Hold a loose heat sink down on a module cage, while letting it rise 0.25 mm each time a module is pushed in. The sink is 17 wide and has a cross slot, 7.5 wide and 13.4 deep, whose floor is our zero height; the cage below is 19.15 wide outside, and on each side a barb 5 mm long sticks out 0.65 with its underside 5.3 below zero. Cages stand 25 mm apart, and assembly is by hand from above, without tools. With four to a switch we need 16,000 a year.

A one-piece strap goes over the sink and snaps onto both barbs. It is stainless spring steel 301, 0.3 thick and 7 wide, blanked in a progressive die and then formed.

The strap touches the sink only in the middle and rises 6 degrees, about 0.8 mm, toward its legs. That leaves it free to flex: as a beam over 19.5 mm its stiffness is about 19 N/mm. After about 0.05 of lift, though, its legs have tilted in against the cage's sides, and as a frame with hinged feet it has about 48 N/mm. In a clip that starts slack, a module's lift of 0.25 so takes 0.05 x 19 + 0.2 x 48, or some 10.5 N.

Each leg has a window, 5.6 x 1.2, whose lower edge catches under the barb. The leg's end flares out by 30 degrees and rides over the barb when the clip is pushed down. Over the flares it is about 21 mm wide, which leaves room between neighbouring cages.

If the windows' lower edges only just met the barbs, the clip wouldn't press on the sink with no module in. So they sit 0.2 higher, at 5.1 below zero on the free clip, and the legs are drawn down by that much when they catch. The clip then presses with 0.05 x 19 + 0.15 x 48, or some 8 N, at rest, and with 0.05 x 19 + 0.4 x 48, or some 20 N, with a module in.

The clip also misses assembly without tools: the strap lies 13.4 down in the slot and the sinks stand only 8 apart, so no finger reaches it. Tabs up to the sink's top are no sure cure: some 13 tall, they would stiffen the strap's ends if folded up in the slot, and beside the sink they would give the thumb only a bare edge 0.3 thick. It needs a hand pusher, a flat-ended bar 7 thick, 17 wide and at least 15 long, which goes down the slot and presses on both ends of the strap. The lead engineer must choose: either assembly is allowed this one tool, or the sink gets a slot some 20 wide for a finger, which would about halve the top face that carries its heat away.

The part in OpenSCAD (millimetres):

```openscad
// Sink clip. A strap over the sink, z = 0 where it presses; its flared legs ride over the cage's barbs, which then stand in its windows.

$fn = 96;

CAGE_T = 0.25;
CAGE_W = 18.65;
CAGE_H = 8.8;
CAGE_FLOOR = 0.75;
CAGE_ROOF = CAGE_FLOOR + CAGE_H;
SINK_BASE = 3;
LEAD_IN = 30;
CLIP_X = CAGE_W / 2 + CAGE_T + 0.05;
CLIP_W = 7;
CLIP_T = 0.3;
CLIP_R = 1.8;
CLIP_BOW = 6;
CLIP_LEG = 7.2;
CLIP_FLARE = 1.4;
BARB = [5, 0.65];
BARB_Z = 8;
CLIP_PRELOAD = 0.2;  // the clip is drawn free; its windows sit this much too high for the barbs, so that it always presses on the sink
CLIP_WINDOW = [BARB[0] + 0.6, 1.2];
CLIP_CATCH = BARB_Z - 3 * CAGE_T - CAGE_ROOF - SINK_BASE + CLIP_PRELOAD;

function normal(a, b) = [a.y - b.y, b.x - a.x] / norm(b - a);

// The ends and bend arcs of the line at h from the middle, which bends at radius r.
function side(points, r, h) =
    let (
        last = len(points) - 1,
        normals = [for (i = [0 : last - 1]) normal(points[i], points[i + 1])]
    )
    [
        points[0] + normals[0] * h,
        for (i = [1 : last - 1])
            let (
                n = normals[i - 1],
                m = normals[i],
                turn = atan2(cross(n, m), n * m),
                bend = sign(turn) * r,
                centre = points[i] + (n + m) * (bend / (1 + n * m)),
                steps = ceil($fn * abs(turn) / 360)
            )
            for (k = [0 : steps])
                let (a = atan2(n.y, n.x) + turn * k / steps)
                centre + (h - bend) * [cos(a), sin(a)],
        points[last] + normals[last - 1] * h
    ];

// A strip whose middle follows points in x and z.
module bent(points, radius, t, width) {
    upper = side(points, radius + t / 2, t / 2);
    lower = side(points, radius + t / 2, -t / 2);

    rotate([90, 0, 0])
        linear_extrude(height = width, center = true)
            polygon(concat(upper, [for (i = [len(lower) - 1 : -1 : 0]) lower[i]]));
}

x = CLIP_X + CLIP_T / 2;
rise = x * tan(CLIP_BOW);
leg = [
    [x, rise + CLIP_T / 2],
    [x, -CLIP_LEG],
    [x + CLIP_FLARE * sin(LEAD_IN), -CLIP_LEG - CLIP_FLARE * cos(LEAD_IN)]
];

module clip() {
    mirrored = [for (i = [len(leg) - 1 : -1 : 0]) [-leg[i].x, leg[i].y]];
    bent(concat(mirrored, [[0, CLIP_T / 2]], leg), CLIP_R, CLIP_T, CLIP_W);
}

module windows() {
    translate([-15, -CLIP_WINDOW[0] / 2, CLIP_CATCH])
        cube([30, CLIP_WINDOW[0], CLIP_WINDOW[1]]);
}

difference() {
    clip();
    windows();
}
```
